Please design the upright plate that carries the spindle of a welding lathe. Datum: the spindle axis and the plate's front face.

- The spindle cartridge enters from the front. Its body is 171.86 mm in diameter; its flange is 220 × 12 mm, sits flush, and takes six M10 screws on a 196 mm circle.
- 189 mm below the axis, a pinion housing with a 69.96 mm nose enters from behind. Its plate takes four M10 screws at ±108 across and ±40 in height from the pinion.
- The gear guard takes four M6 screws in front, at (±191, +119) and (±201, −122).
- The plate stands on a base whose top is 455 mm below the axis. A 4 mm sheet hood meets it behind: 480 mm wide up to +120, then sloping in to 194 mm wide at +230.

The work pushes back along the axis with 1,560 N. The gears must mesh truly. 30 a year.

The load is light for a plate this wide. At the foot, 1,560 N × 455 mm = 710 N·m on a 490 × 30 section gives about 10 MPa. Depth for the seat and threads sets the thickness: 30 mm leaves 18 mm behind the 12 mm flange recess, enough for M10 threads.

It is laser-cut from S235, which welds well to base and hood. The outline stands 5 to 7 mm outside the hood, a ledge for the weld.

Welding would pull finished bores out of line. So the 172 mm and 70 mm bores and the 221 mm recess are cut afterwards, from the milled sole of the base. That keeps both axes parallel and 189 mm apart.

The recess opens to the front, so thrust from the work presses the flange onto its shoulder and does not load the screws. The M10 threads go right through; the guard's M6 threads are blind.

CAD program (build123d, mm):

```python
"""Face plate. Both bores and the cartridge's seat are cut after welding, from the milled sole.

The origin is on the spindle axis, 295 mm behind the plate's front face; y points up, and z forward to the work.
"""

import math
from collections import defaultdict
from typing import NamedTuple
from build123d import *

X, Y, Z = Vector(1, 0, 0), Vector(0, 1, 0), Vector(0, 0, 1)
CUT = Mode.SUBTRACT
HOME = Location()


class Screws(NamedTuple):
    """Like screws: where their heads bear, and the way their shanks point."""

    kind: str
    d: int
    length: int
    spots: list
    way: Vector

    def at(self, place):
        return self._replace(spots=[(place * Pos(s)).position for s in self.spots], way=(place * Pos(self.way)).position - place.position)

    def singly(self):
        return [self._replace(spots=[Vector(s)]) for s in self.spots]


def grid(xs, ys, zs):
    xs, ys, zs = ([v] if isinstance(v, (int, float)) else v for v in (xs, ys, zs))
    return [(x, y, z) for x in xs for y in ys for z in zs]


def pair(half, middle=0):
    return (middle - half, middle + half)


def polar(radius, angle):
    return (radius * math.cos(math.radians(angle)), radius * math.sin(math.radians(angle)))


def circle(d, count, z, start=0):
    return [(*polar(d / 2, start + 360 * k / count), z) for k in range(count)]


def symmetric(half):
    """An outline from its right half."""
    return [*half, *[(-p[0], *p[1:]) for p in reversed(half)]]


PITCH = {3: 0.5, 4: 0.7, 5: 0.8, 6: 1, 8: 1.25, 10: 1.5, 12: 1.75, 16: 2}
EDGE_BREAK = 0.3  # the open cut edges of plates too large to tumble are dressed with a flap wheel
BED_TOP = 390
AXIS_Z = 865
HEAD_FLOOR = BED_TOP + 20
HOOD_L = 265
FACE_X = 295
FACE = symmetric([(245, HEAD_FLOOR), (245, 988), (97, 1102)])
GUARD_R = 210
GUARD_LEAN = 14
LUG_T = 3
GUARD_LUGS = [Rot(0, 0, 32), Rot(0, 0, 148), Rot(0, 0, -GUARD_LEAN) * Pos(0, -70), Rot(0, 0, 180 + GUARD_LEAN) * Pos(0, 70)]
LUG_SCREW = Screws("Button", 6, 12, [(GUARD_R + 15, 0, FACE_X + LUG_T)], -Z)
MODULE = 3
GEAR_TEETH = 108
PINION_TEETH = 18
PINION_AT = Pos(0, -MODULE * (GEAR_TEETH + PINION_TEETH) / 2)
CARTRIDGE_BORE = 172
CARTRIDGE_FLANGE_D, CARTRIDGE_SEAT_X = 220, FACE_X - 12  # sunk in the face plate's front, so that the spindle comes out with its bearings
CARTRIDGE_CIRCLE = 196
CARTRIDGE_SCREWS = Screws("Cap", 10, 30, circle(CARTRIDGE_CIRCLE, 6, FACE_X + 4), -Z)
REDUCER_PLATE_X = HOOD_L - 15
REDUCER_PLATE_SCREWS = Screws("Cap", 10, 30, grid(pair(108), pair(40), REDUCER_PLATE_X), Z)
ADAPTER_NOSE = 70


def bosses(d, spots, way, length, mode=Mode.ADD):
    with Locations(*[Plane(Vector(s), z_dir=way) for s in spots]):
        Cylinder(d / 2, length, align=(Align.CENTER, Align.CENTER, Align.MIN), mode=mode)


def holes(d, spots, way, depth):
    bosses(d, spots, way, depth, CUT)


def disc(d, zs, at=(0, 0), mode=Mode.ADD):
    bosses(d, [(*at, zs[0])], Z, zs[1] - zs[0], mode)


def outline(points, plane):
    """A sketch through points (u, v), or (u, v, corner radius)."""
    if sum(a[0] * b[1] - a[1] * b[0] for a, b in zip(points, [*points[1:], points[0]])) < 0:
        points = points[::-1]
    with BuildSketch(plane) as sketch:
        Polygon(*[p[:2] for p in points], align=None)
        for u, v, radius in (p for p in points if len(p) > 2 and p[2]):
            fillet(sketch.vertices().sort_by_distance((u, v, 0))[0], radius)
    return sketch.sketch


def prism(axis, points, span, mode=Mode.ADD, at=HOME):
    """Extrudes an outline in (y, z) along X, in (x, z) along Y, or in (x, y) along Z."""
    plane = Plane.YZ if axis == X else Plane.XZ if axis == Y else Plane.XY
    extrude(outline(points, Plane(at * Pos(axis * span[0]) * plane.location)), span[1] - span[0], dir=(at * Pos(axis)).position - at.position, mode=mode)


def turned(profile, at=HOME, mode=Mode.ADD):
    """Revolves a profile of (diameter, z) about Z."""
    revolve(outline([(p[0] / 2, *p[1:]) for p in profile], Plane(at * Plane.XZ.location)), Axis.Z.located(at), mode=mode)


def ring(bore, d, zs, at=HOME, mode=Mode.ADD):
    turned([(bore, zs[0]), (d, zs[0]), (d, zs[1]), (bore, zs[1])], at, mode)


def break_edges(piece, t, size):
    """Chamfers the cut edges on both sides of a plate t thick, or at both ends of a bar t long; a size of 0 leaves it as cut."""
    if size:
        normals = defaultdict(list)
        for face in piece.faces():
            for edge in face.edges():
                normals[edge].append(face.normal_at(edge @ 0.5))
        chamfer([edge for edge, sides in normals.items() if abs(sides[0].dot(sides[-1])) < 0.01 and abs(edge.length - t) > 0.001], size)


def tapped(*sets, past=None):
    """Threads at their major diameter; blind ones are drilled four pitches past the screw's tip."""
    for s in sets:
        holes(s.d, s.spots, s.way, s.length + (math.ceil(4 * PITCH[s.d]) if past is None else past))


def tapped_through(*sets):
    tapped(*sets, past=20)


edge = EDGE_BREAK

with BuildPart() as piece:
    prism(Z, [(y, z - AXIS_Z) for y, z in FACE], (HOOD_L, FACE_X))
    break_edges(piece, FACE_X - HOOD_L, edge)
    disc(CARTRIDGE_BORE, (HOOD_L, FACE_X), mode=CUT)
    disc(CARTRIDGE_FLANGE_D + 1, (CARTRIDGE_SEAT_X, FACE_X), mode=CUT)
    ring(0, ADAPTER_NOSE, (HOOD_L, FACE_X), PINION_AT, CUT)
    tapped_through(CARTRIDGE_SCREWS, REDUCER_PLATE_SCREWS.at(PINION_AT))
    tapped(*[LUG_SCREW.at(p) for p in GUARD_LUGS])

result = piece.part
```
